Our paint jug's tap sits 37.5 mm above the inside floor, so about a third of the 5 L would never come out. Design what reaches down from the tap to the floor.

Inside the jug the tap ends in a level polypropylene socket for a 10 mm tube, 9.8 mm across, 15 mm outside and 16 mm deep. Measure from its bottom, along the tap's axis. The jug's neck, the only way in once the tap is screwed into its G3/4 outlet, is 81 mm wide and centred 53 mm along. The inside floor is 284 × 166 mm.

The liquid is water-based, with titanium dioxide in it, and flows at 55 mL/min. It may stand in the jug for weeks, and people rinse the jug with water. The part must stay put in 5 g jolts. We build 300 jugs a year.

A rigid bend keeps its mouth at the floor, where a soft hose could float or curl. I bend it from 304 tube, 10 mm outside with a 1 mm wall, which stands weeks in wet paint. It is passivated after bending.

The tube runs level for 20 mm: 16 mm pressed into the socket and 4 mm free before the bend begins. It then turns down on a 24 mm centre-line radius, 2.4 times its diameter. A straight 10.5 mm brings the mouth 3 mm above the floor. That gap has π × 8 × 3 = 75 mm² round the mouth, more than the 50 mm² bore, so it doesn't throttle the flow. At most 3 × 284 × 166 mm³, or 0.14 L, stays behind.

Over its bend the part measures about 49 × 40 mm, so it passes the 81 mm neck, but a hand can't push it home in there. The socket is 0.2 mm tight. With 1300 MPa for polypropylene and a factor of 2.9 for the socket's wall, it grips with 0.2 / 9.8 × 1300 / 2.9 = 9 MPa. At a friction of 0.25 the push is 0.25 × 9 × π × 9.8 × 16 = 1100 N.

So the tube goes into the tap on the bench, before the tap goes into the jug. Stand the socket in water of 90 °C: it widens by about 0.08 mm and softens to about 300 MPa, which brings the push down to some 160 N, for two gloved hands. The mouth must point away from the tap's handle. Then feed the tube, mouth first, through the outlet, which is 24 mm wide inside its thread, and screw the tap in. The mouth swings round 35 mm from the tap's axis and clears the floor by 2.5 mm.

CAD program (CadQuery, mm):

```python
"""Pickup tube. The bottom of the tap's socket is at (4, 0, 397); +x runs along the tap's axis into the jug, +z is up."""

import cadquery as cq

TRAY_T = 1.5
TRAY_Z = 357
JUG_X = (2, 288)
JUG_Z = TRAY_Z + TRAY_T
JUG_WALL = 1
TAP_Z = 397
PICKUP_D, PICKUP_WALL, PICKUP_BEND, PICKUP_GAP, TAP_TAIL = 10, 1, 24, 3, 18
PICKUP_START, PICKUP_MOUTH = (JUG_X[0] + 2, 0, TAP_Z), (JUG_X[0] + TAP_TAIL + 4 + PICKUP_BEND, 0, JUG_Z + JUG_WALL + PICKUP_GAP)

path = (
    cq.Workplane("XZ")
    .moveTo(PICKUP_START[0], TAP_Z)
    .lineTo(PICKUP_MOUTH[0] - PICKUP_BEND, TAP_Z)
    .tangentArcPoint((PICKUP_MOUTH[0], TAP_Z - PICKUP_BEND), relative=False)
    .lineTo(PICKUP_MOUTH[0], PICKUP_MOUTH[2])
)

tube = (
    cq.Workplane("YZ", origin=PICKUP_START)
    .circle(PICKUP_D / 2)
    .circle(PICKUP_D / 2 - PICKUP_WALL)
    .sweep(path)
)

result = tube
```
